A slope mower's rotor is a flat bar with a free-swinging blade under each end. This part is the pivot that carries one blade.

- Blade: 5 mm thick, hole 24.5 mm. It must swing right round after hitting a stone.
- Bar: 8 mm thick, hole 18.3 mm, directly above the blade.
- An M10 bolt comes down from above, through an 8 mm washer on the bar.
- Pull: an 0.41 kg blade, centred 329 mm from the rotor's axis at 2300 rpm, gives 8 kN. Strikes come on top.
- The cutting edge lies 10 mm below the blade's underside at the pivot. Nothing here may hang lower than 8 mm.
- A dealer must be able to hold it from below while turning the bolt.
- 600 a year, in grit and wet grass.

The bolt must be tight while the blade stays loose, so the part is a stepped bush that clamps to the bar by its own shoulder.

The 24 mm journal is 5.5 mm long for a 5 mm blade, which leaves 0.5 mm to swing. Pressure from the blade is 8000 / (24 × 5) = 67 MPa. Above it an 18 mm pilot enters the bar, so the pull goes into the bar as shear, 45 MPa, and the bolt takes no shear. The pilot ends 1 mm below the bar's top, so the washer always clamps the bar.

Below, a hexagon 36 mm across flats carries the blade and takes a spanner. It is only 5 mm thick, so the cutting edge stays the lowest point.

It is turned from hexagon bar and tapped M10 right through, in one holding. 42CrMo4, hardened to 38 HRC, resists wear from the blade and stays tough under strikes.

The model, in CadQuery:

```python
"""Blade bush."""

import math

import cadquery as cq

PLAY = 0.5
BLADE_T = 5
BLADE_BUSH_D, BLADE_BUSH_FLATS, BLADE_BUSH_HEAD, BLADE_BUSH_PILOT, BLADE_BOLT = 24, 36, 5, 18, 10
BAR_T = 8


def half_section(corners):
    """(radius, z) corners of a round piece."""
    return cq.Workplane("XZ").polyline(corners).close()


def hex_head(flats, z0, z1):
    """What is left of the hexagon bar: a spanner holds the piece by it."""
    return (
        cq.Workplane("XY")
        .workplane(offset=z0)
        .polygon(6, flats / math.cos(math.pi / 6))
        .extrude(z1 - z0)
    )


BLADE_BUSH_PROFILE = [(BLADE_BUSH_D / 2, 0), (BLADE_BUSH_D / 2, BLADE_T + PLAY), (BLADE_BUSH_PILOT / 2, BLADE_T + PLAY),
                      (BLADE_BUSH_PILOT / 2, BLADE_T + BAR_T - 1), (BLADE_BUSH_PILOT / 2 - 0.5, BLADE_T + BAR_T - 0.5)]

tip = BLADE_BUSH_PROFILE[-1][1]
bush = half_section([(0, 0), *BLADE_BUSH_PROFILE, (0, tip)]).revolve(360, (0, 0, 0), (0, 1, 0))

result = (
    hex_head(BLADE_BUSH_FLATS, -BLADE_BUSH_HEAD, 0)
    .union(bush)
    .cut(cq.Workplane("XY").circle(BLADE_BOLT / 2).extrude(2 * tip, both=True))
)
```
